This plate closes one long side of a rover's sealed box and carries two wheel drives. Four are needed a year. Positions run from the middle of its outer face, along (to the right, seen from inside the box) and up.

- Box ends lie at ±262 mm; lid and floor seats at ±28 mm, each with a foam gasket squeezed to 2.5 mm.
- Two bearing housings sit on the inner face at ±230, 2 below middle. Each has a 31.96 mm spigot, a 51 mm flange, four M4 threads on a 43 mm circle at 45°, and an O-ring of 1.5 mm cord round the spigot.
- Cross members meet the inner face at ±199, with M4 threads at heights ±16. End plates meet it at ±259, with M3 threads at ±14. Each has a 3 mm dowel at mid-height, standing out 3 mm.
- Lid and floor take M3 screws at 0, ±96, ±186 and ±252.
- An M5 × 0.5 sensor passes through 8.5 along and 20.6 above each axle, on the same side of both.
- A landing puts 1,000 N on a wheel, 46 mm outside the outer face.
- Desert dust and splashes.

The wall must hold two axles in line and stay closed to dust. I mill it from 6 mm aluminium 6061-T6, so that both axle bores and the dowel holes come from one set-up.

The landing makes 1,000 N × 52 mm = 52 N m at the housing's seat. Over two screws about 41 mm from the flange's far edge, that is some 640 N each, which M4 carries. The ends stay 6 mm thick for this reason.

Between the axles, four pockets leave a 2 mm skin and save about 160 g. The ribs between them are 12 mm wide and stand where lid and floor screws enter, because a 7.5 mm thread is deeper than the 5 mm rim.

The counterbore round each axle is 1.15 mm deep and squeezes the O-ring by 23 %. Dowel holes stop 2.5 mm short of the outer face, so they let no dust in. The corners are square, so the joints close right up to the gaskets of lid and floor.

The model, in FreeCAD:

```python
"""Side wall."""

import math
import FreeCAD as App
import Part
from FreeCAD import Vector

AXLE_Y = 230
HALF_LENGTH = 262
WALL_HEIGHT = 56
WALL = 6
MID = 2  # middle of the walls above the axles
SKIN, POCKET_HEIGHT, POCKET_CORNER, RIB = 2, 46, 6, 12
SIDE_RIBS = (-186, -96, 0, 96, 186)
PANEL_SCREW_Z, MEMBER_SCREW_Z = 14, 16
CORNER_SCREW_Y = 252  # holds floor and lid down at each corner
MEMBER_Y = 204
MEMBER_T = 10
DOWEL_L = 8
DOWEL_SEAT = 5
DOWEL_SLIP = 3.02
DOWEL_AIR = 0.5
CLEAR = {2: 2.2, 3: 3.4, 4: 4.5}
TAP_DRILL = {2: 1.6, 3: 2.5, 4: 3.3}
BLIND = {2: (4.5, 6), 3: (7.5, 9.5), 4: (9.5, 12)}  # depth of thread and of drill
FLANGE_CIRCLE = 43
SPIGOT_D = 32
O_RING_SEAT = (36.2, 1.15)
HALL_D = 5
HALL_ANGLE = 22.5
SKIRT_D = 50
SKIRT_BORE = 39
HALL_R = (SKIRT_D + SKIRT_BORE) / 4


def corners(pitch_x, pitch_y):
    return [(s * pitch_x / 2, t * pitch_y / 2) for s in (-1, 1) for t in (-1, 1)]


def circle_of(diameter, count, start=0):
    return [(diameter / 2 * math.cos(a), diameter / 2 * math.sin(a)) for a in (math.radians(start + 360 * k / count) for k in range(count))]


def between(ribs):
    """Middle and length of the pockets between ribs."""
    return [((a + b) / 2, b - a - RIB) for a, b in zip(ribs, ribs[1:])]


def tapped(shape, holes):
    """Cuts tapped holes, each (mouth, direction, size, depth of thread, depth of drill)."""
    for mouth, direction, size, thread, drill in holes:
        shape = shape.cut(Part.makeCylinder(size / 2, thread, Vector(*mouth), Vector(*direction)))
        if drill > thread:
            shape = shape.cut(Part.makeCylinder(TAP_DRILL[size] / 2, drill, Vector(*mouth), Vector(*direction)))
    return shape


def reamed(shape, holes):
    """Cuts holes for dowels, each (mouth, direction, diameter, depth)."""
    for mouth, direction, diameter, depth in holes:
        shape = shape.cut(Part.makeCylinder(diameter / 2, depth, Vector(*mouth), Vector(*direction)))
    return shape


def drilled(shape, places, diameter):
    """Cuts holes right through the wall."""
    for x, y in places:
        shape = shape.cut(Part.makeCylinder(diameter / 2, WALL, Vector(x, y, 0)))
    return shape


def edge_holes(places):
    """Threads for the screws of floor and lid."""
    return [((x, s * WALL_HEIGHT / 2, WALL / 2), (0, -s, 0), 3, *BLIND[3]) for s in (-1, 1) for x in places]


def dowel_sockets(places):
    """Blind holes in a wall's inner face, which slip over the dowels of the next plate."""
    return [((x, 0, WALL), (0, 0, -1), DOWEL_SLIP, DOWEL_L - DOWEL_SEAT + DOWEL_AIR) for x in places]


WALL_AXLES = [(s * AXLE_Y, -MID) for s in (-1, 1)]
SIDE_HOLES_M4 = [(x + u, y + v) for x, y in WALL_AXLES for u, v in circle_of(FLANGE_CIRCLE, 4, 45)] + corners(2 * MEMBER_Y - MEMBER_T, 2 * MEMBER_SCREW_Z)
SIDE_HOLES_M3 = corners(2 * HALF_LENGTH - WALL, 2 * PANEL_SCREW_Z)
SIDE_SCREWS = (-CORNER_SCREW_Y, *SIDE_RIBS, CORNER_SCREW_Y)
SIDE_TAPS = edge_holes(SIDE_SCREWS)
HALL_PLACE = circle_of(2 * HALL_R, 1, HALL_ANGLE)[0]  # from the axle: upward, and along the wall
SIDE_HALLS = [(x + HALL_PLACE[1], y + HALL_PLACE[0]) for x, y in WALL_AXLES]
SIDE_SOCKETS = dowel_sockets([s * x for s in (-1, 1) for x in (MEMBER_Y - MEMBER_T / 2, HALF_LENGTH - WALL / 2)])


def wall_plate(length, ribs=()):
    """A wall, pocketed from inside between its ribs. Its corners are square, so that the butt joints close up to the gaskets."""
    plate = Part.makeBox(length, WALL_HEIGHT, WALL, Vector(-length / 2, -WALL_HEIGHT / 2, 0))
    for middle, span in between(ribs):
        pocket = Part.makeBox(span, POCKET_HEIGHT, WALL, Vector(middle - span / 2, -POCKET_HEIGHT / 2, SKIN))
        upright = [e for e in pocket.Edges if e.BoundBox.ZLength > WALL / 2]
        plate = plate.cut(pocket.makeFillet(POCKET_CORNER, upright))
    return plate


wall = wall_plate(2 * HALF_LENGTH, SIDE_RIBS)
wall = drilled(wall, WALL_AXLES, SPIGOT_D)
for x, y in WALL_AXLES:
    wall = wall.cut(Part.makeCylinder(O_RING_SEAT[0] / 2, O_RING_SEAT[1], Vector(x, y, WALL - O_RING_SEAT[1])))
wall = drilled(wall, SIDE_HOLES_M4, CLEAR[4])
wall = drilled(wall, SIDE_HOLES_M3, CLEAR[3])
wall = drilled(wall, SIDE_HALLS, HALL_D)
wall = tapped(wall, SIDE_TAPS)
wall = reamed(wall, SIDE_SOCKETS)

result = wall
Part.show(result)
```
